- Keeps oil and sauce that run over the lip of a turning pot from getting into the fixed casing round it.
- Datum: the pot's axis and the outer face of the casing's 1 mm front wall. The wall's hole is cut to suit this part, which is fixed into it.
- Pot wall: 303 mm outside, passing through the hole. It may reach 250 °C, grow by 0.4 mm in radius and run slightly out of true.
- Pot lip: its underside is about 10.8 mm ahead of the datum face. At its rim it turns back as a skirt, 333 mm inside, that ends 4 mm ahead of the face.
- Nothing may touch the pot at up to 40 rpm.
- The machine makes no other demand on strength.
- 600 a year.

A plain hole would let drips from the lip creep straight in. An upstanding ring that reaches in under the skirt makes them climb first.

The ring stands 7 mm ahead of the wall. The skirt ends at 4 mm, so they overlap by 3 mm, and almost 4 mm still remains to the lip's underside. Inside it measures 312 mm, which leaves 4.5 mm all round the pot for heat growth and wobble. Outside it is 314 mm, with 9.5 mm to the skirt, so the drips fall clear.

It carries nothing, so 1 mm stainless 304 will do. A laser-cut strip 8 mm wide is rolled and butt-welded across a 0.2 mm gap. The eighth millimetre sits in the wall's hole and gives the weld its seat.

CAD program (CadQuery, mm):

```python
"""Mouth collar."""

import math
import cadquery as cq

SKIN = 1  # the strip's thickness, and how deep it sits in the wall's hole
SEAM = 0.2  # root gap of a butt weld
MOUTH_R, MOUTH_COLLAR = 156, 7  # the collar reaches in under the skirt of the pot's lip, and keeps spills out

collar = (
    cq.Workplane("XZ")
    .moveTo(MOUTH_R, -SKIN)
    .rect(SKIN, SKIN + MOUTH_COLLAR, centered=False)
    .revolve(360 - math.degrees(SEAM / MOUTH_R), (0, 0, 0), (0, 1, 0))
    .rotate((0, 0, 0), (0, 0, 1), 90 + math.degrees(SEAM / 2 / MOUTH_R))
)

result = collar
```
